- Carries the end of a levelling rod on a robot arm, held at one end only.
- Needed: 1,200 a year, four in each robot, all alike.
- Datum: the boss's face, z = 0.
- Boss: 52 mm thick, bored 40 H7 right through. Some bosses are iron, some aluminium.
- Bearing: 35 mm bore, 27 mm wide, sitting from z 8 to z 35. Its inner ring must not creep.
- A disc with an M12 x 30 screw clamps each end: one pulls on the back of the boss, the other on the bearing's inner ring.
- Load: 6.1 kN across the pin at the bearing, reversing, as the rod swings slowly.

The pin is a short cantilever. At the boss's face the load has a lever of 21.5 mm, so it bends with 6.1 kN x 21.5 mm = 131 N m. On 40 mm that is 21 MPa. Strength is easy; the pin must above all never work loose, so it is pressed in as well as clamped.

It is turned from quenched and tempered 42CrMo4. The shank is 40.05 mm, a press fit, and 48 mm long. It ends 4 mm inside the boss, so the rear disc pulls the collar tight against the boss. The collar, 49 mm across and 8 mm long, sets the bearing's place. The journal is 35.01 mm and ends 0.5 mm short of the ring, so the front disc clamps the ring. Both ends have blind M12 threads, with solid metal left between them.

The model, in OpenSCAD:

```openscad
// Rod pin, along z. Here z = 0 lies 3 mm out from the boss's face, toward the bearing, so the boss's face is at z = -3.

$fn = 96;
eps = 0.01;

BOSS_GAP = 3;
EYE_LIP = 5;
d = 35;
B = 27;
shank = 48;
PIN_M = 12;
PITCH = 1.75;
PIN_DRILL = 10.2;
engaged = 24;
point = 140;
lead = 0.8;

shank_d = d + 5.05;
collar_d = d + 14;
journal_d = d + 0.01;
bottom = -BOSS_GAP - shank;
top = EYE_LIP + B - 0.5;

// A cylinder from z0 to z1, with its outer edges chamfered by c0 at z0 and c1 at z1.
module turned(d, z0, z1, c0 = 0, c1 = 0) {
    rotate_extrude()
        polygon(concat(
            [[0, z0]],
            c0 > 0 ? [[d / 2 - c0, z0], [d / 2, z0 + c0]] : [[d / 2, z0]],
            c1 > 0 ? [[d / 2, z1 - c1], [d / 2 - c1, z1]] : [[d / 2, z1]],
            [[0, z1]]
        ));
}

// A blind tapped hole, down from z = 0.
module tapped(m, drill, engaged, pitch) {
    thread = ceil(engaged + 1.5 * pitch);
    depth = ceil(thread + 3 * pitch);
    r = drill / 2;
    tip = r / tan(point / 2);
    rotate_extrude()
        polygon([
            [0, -depth - tip],
            [r, -depth],
            [r, -thread],
            [m / 2, -thread],
            [m / 2, eps],
            [0, eps]
        ]);
}

// Shank r6 in the boss, collar, journal k5.
module pin_profile() {
    turned(shank_d, bottom, -BOSS_GAP + eps, c0 = lead);
    turned(collar_d, -BOSS_GAP, EYE_LIP, c0 = lead, c1 = lead);
    turned(journal_d, EYE_LIP - eps, top, c1 = lead);
}

// disc screw
module pin_threads() {
    translate([0, 0, top])
        tapped(PIN_M, PIN_DRILL, engaged, PITCH);
    translate([0, 0, bottom])
        rotate([180, 0, 0])
            tapped(PIN_M, PIN_DRILL, engaged, PITCH);
}

difference() {
    pin_profile();
    pin_threads();
}
```
